- Holds a welding cable, 21 thick, alongside a robot's lower arm, so that it bends only beyond its two clips.
- Datum: the shoulder axis; x forward, z up along the arm.
- It lies on a guard of 3 mm sheet. The guard has two 5.5 holes at (-76, 262) and (-76, 302), and screws come through them from behind.
- Clips with M5 screws sit on the outer face at (-64, 185) and (-76, 405). Each clip's loop lies 19.5 behind its screw, toward minus x, and should have support under its middle.
- No access for nuts once the guard is on the arm.
- Load: up to 50 N from the cable at either clip, in any direction, reversing with every move.
- Spatter and dust. One per robot, 4,000 robots a year.

All four fixing points lie in one plane, so a flat strip does the job. It is laser-cut from S235, tapped and powder-coated. There is no room for nuts, so all four holes are M5 threads in the strip itself, and 6 mm of steel gives a full thread for short screws.

The upper clip stands 103 beyond the nearer guard screw. Its 50 N makes 5150 N mm there. The strip is 33 wide, less the 5 hole, which gives 28 × 6² / 6 = 168 mm³ and 31 MPa. That is low enough for a load that reverses all day.

The strip leans back with the clip positions, from z = 175 to 415. It reaches 24 behind each clip screw, so the middle of the loop, at 19.5, lies over steel. In front 9 is enough. The corners are rounded by 6 to spare the cable's wrap.

The model, in build123d:

```python
"""Cable rail, lying flat: x is the brief's x, y is the brief's z, and z runs outward from the guard's outer face at z = 0."""

import math
from dataclasses import dataclass
from functools import cache
from build123d import *

PITCH = {3: 0.5, 4: 0.7, 5: 0.8, 6: 1, 8: 1.25, 10: 1.5, 9.728: 0.907, 16.662: 1.337}
WAYS = {"+X": (1, 0, 0), "-X": (-1, 0, 0), "+Y": (0, 1, 0), "-Y": (0, -1, 0), "+Z": (0, 0, 1), "-Z": (0, 0, -1)}


def point(axis, level, u=0, v=0):
    """The point at that level along an axis; u and v are the two other coordinates in their order."""
    return Vector({"X": (level, u, v), "Y": (u, level, v), "Z": (u, v, level)}[axis[-1]])


def spot(side, level, u=0, v=0):
    """A place whose z looks toward that side."""
    return Plane(point(side, level, u, v), x_dir=(0, 1, 0) if "X" in side else (1, 0, 0), z_dir=WAYS[side]).location


class Hub(tuple):
    """(u, v, radius) of a circle that an outline wraps."""


def outline(*corners):
    """A face from corners (u, v) or (u, v, fillet) and hubs, counter-clockwise."""
    centres = [Vector(c[0], c[1]) for c in corners]
    wraps = [c[2] if isinstance(c, Hub) else 0 for c in corners]
    lines = []
    for k in range(len(corners)):
        span = centres[k] - centres[k - 1]
        way = span.normalized().rotate(Axis.Z, -math.degrees(math.asin((wraps[k] - wraps[k - 1]) / span.length)))
        lines.append((way, Vector(way.Y, -way.X)))
    bends = []
    for k, corner in enumerate(corners):
        (before, out1), (after, out2), c = lines[k], lines[(k + 1) % len(corners)], centres[k]
        turn = math.atan2(before.cross(after).Z, before.dot(after))
        if wraps[k]:
            bends.append([c + out * wraps[k] for out in (out1, out1.rotate(Axis.Z, math.degrees(turn % math.tau) / 2), out2)])
        elif len(corner) > 2 and corner[2]:
            leg, rise = corner[2] * abs(math.tan(turn / 2)), corner[2] * (1 / math.cos(turn / 2) - 1)
            bends.append([c - before * leg, c + (after - before).normalized() * rise, c + after * leg])
        else:
            bends.append([c])
    edges = []
    for k, bend in enumerate(bends):
        if (bend[0] - bends[k - 1][-1]).length > 1e-6:
            edges.append(Edge.make_line(bends[k - 1][-1], bend[0]))
        if len(bend) == 3:
            edges.append(Edge.make_three_point_arc(*bend))
    return Face(Wire(edges))


def spun(*corners):
    """An (r, z) section revolved about z."""
    return Solid.revolve(Plane.XZ * outline(*corners), 360, Axis.Z)


@dataclass
class Feature:
    """side: where the tool comes from; level: the coordinate of the finished face or of a hole's mouth."""
    name: str
    side: str
    level: float

    @property
    def sign(self):
        return 1 if self.side[0] == "+" else -1


@dataclass
class Drill(Feature):
    """Holes whose full diameter goes depth deep. flat: a counterbore or spot face."""
    depth: float
    d: float
    points: list
    flat: bool = False
    reamed: bool = False

    def section(self):
        r, cone = self.d / 2, 0 if self.flat else self.d * 0.182
        if self.reamed:
            return (0, -self.depth - 1 - cone), (r - 0.1, -self.depth - 1), (r - 0.1, -self.depth), (r, -self.depth), (r, 0), (0, 0)
        return (0, -self.depth - cone), (r, -self.depth), (r, 0), (0, 0)

    def solids(self):
        hole = spun(*self.section())
        return [spot(self.side, self.level, *p) * hole for p in self.points]


@dataclass
class Tap(Drill):
    """Threads depth deep, drilled two pitches deeper."""

    @property
    def core(self):
        return round(self.d - PITCH[self.d] + 0.01, 1) if self.d < 14 else 15

    @property
    def drilled(self):
        return self.depth + 2 * PITCH[self.d]

    def section(self):
        r = self.core / 2
        return (0, -self.drilled - self.core * 0.182), (r, -self.drilled), (r, -self.depth), (self.d / 2, -self.depth), (self.d / 2, 0), (0, 0)


def plate(face, thickness, *holes):
    """Flat sheet on z = 0; holes are (diameter, points)."""
    with BuildPart() as sheet:
        extrude(face, thickness, dir=(0, 0, 1))
        for d, points in holes:
            with Locations(*points):
                Hole(d / 2)
    return sheet.part


TAPPED_PLATE = 6
RAIL_SCREWS, RAIL_CLIPS = [(-76, 262), (-76, 302)], [(-64, 185), (-76, 405)]
RAIL_TAPS = Tap("guard and clips", "+Z", TAPPED_PLATE, TAPPED_PLATE, 5, RAIL_SCREWS + RAIL_CLIPS)


@cache
def make_cable_rail():
    (x0, z0), (x1, z1) = RAIL_CLIPS
    return plate(outline((x0 - 24, z0 - 10, 6), (x0 + 9, z0 - 10, 6), (x1 + 9, z1 + 10, 6), (x1 - 24, z1 + 10, 6)), TAPPED_PLATE, (RAIL_TAPS.d, RAIL_TAPS.points))


result = make_cable_rail()
```
